- Hand knob for the depth feed of a bench tool grinder; 1,000 a year.
- It turns a steel feed nut and closes the nut's open end against grinding dust.
- Datum: the shoulder on the nut. From it a journal 31.96 mm across stands out 18 mm.
- The guide bar moves inside the hollow nut. Its end comes out to 17 mm from the datum and must never touch the knob.
- A graduated drum with a rim 63 mm across ends level with the datum. Fingers must still reach that rim.
- Torque: 200 N of feed on a thread of 12 mm radius and a thrust face of 17 mm radius, at an assumed friction of 0.15, needs about 0.9 N m.
- It is turned with bare, sometimes oily fingers, and comes off for service.

The knob must pass about 0.9 N m by hand and cover the end of the nut. At 54 mm across, that takes 0.9 / 0.027 = 33 N at the rim, which fingers manage. The drum's 63 mm rim still stands out 4.5 mm all round, so it can be gripped by itself.

Free-cutting steel bar is turned, knurled against oily fingers and finished in satin chrome. A smooth rim is too slippery with oil on it: at an assumed friction of 0.1, thumb and fingers must pinch it with 33 / (2 x 0.1) = 165 N, and a strong pinch gives about 100 N. So a diamond knurl of 1 mm pitch covers the 19 mm between the broken edges. At an assumed friction of 0.3 it needs 33 / (2 x 0.3) = 55 N. The rim is turned to 53.3 mm, and the knurl raises it to 54 mm. The program draws it plain at 54 mm and calls for the knurl in a note.

The 32 mm bore is blind and 19 mm deep, 1 mm more than the journal, so the knob seats on the shoulder and not on the journal's end. The bar's end stays 2 mm off the floor. The floor itself is 3 mm thick, which makes the knob 22 mm long.

One M6 set screw, 5 mm from the open end, locks the knob and lets it come off. The wall there is 11 mm thick, so a 10 mm screw lies sunk. The outer edges are broken 1.5 mm for the hand.

The part in FreeCAD (millimetres):

```python
"""Feed knob, built about z. The datum, the nut's shoulder, is at z = 209, and the journal points to +z."""

import FreeCAD as App
import Part
from FreeCAD import Vector
from math import cos, radians, sin

LEAD_IN = 0.5
FEED_KNOB_D = 54
FEED_DIAL_X = (192, 209, 231)
FEED_JOURNAL_D = 32
FEED_FLOOR_X = 228
FEED_SET_X, FEED_SET_ANGLE = 214, 15


def polar(radius, angle):
    return Vector(radius * cos(radians(angle)), radius * sin(radians(angle)), 0)


def turned(*profile):
    """Revolves the outline (radius, z) about z."""
    points = [Vector(r, 0, z) for r, z in profile]
    section = Part.Face(Part.makePolygon(points + points[:1]))
    return section.revolve(Vector(0, 0, 0), Vector(0, 0, 1), 360)


def ring(outside, bore, z0, z1, edge=0.4):
    """A ring or plug with its outer edges broken."""
    r = outside / 2
    return turned((bore / 2, z0), (r - edge, z0), (r, z0 + edge), (r, z1 - edge), (r - edge, z1), (bore / 2, z1))


def bore(d, mouth, end, lead=LEAD_IN):
    """A hole up along z, with a lead-in at its mouth."""
    return turned((0, mouth), (d / 2 + lead, mouth), (d / 2, mouth + lead), (d / 2, end), (0, end))


_, z0, z1 = FEED_DIAL_X
# the rim is drawn plain, at its size over the knurl: diamond, 1 mm pitch, from one broken edge to the other
knob = ring(FEED_KNOB_D, 0, z0, z1, 1.5)
knob = knob.cut(bore(FEED_JOURNAL_D, z0, FEED_FLOOR_X))
knob = knob.cut(Part.makeCylinder(6 / 2, FEED_KNOB_D, Vector(0, 0, FEED_SET_X), polar(1, FEED_SET_ANGLE)))

result = knob
Part.show(result)
```
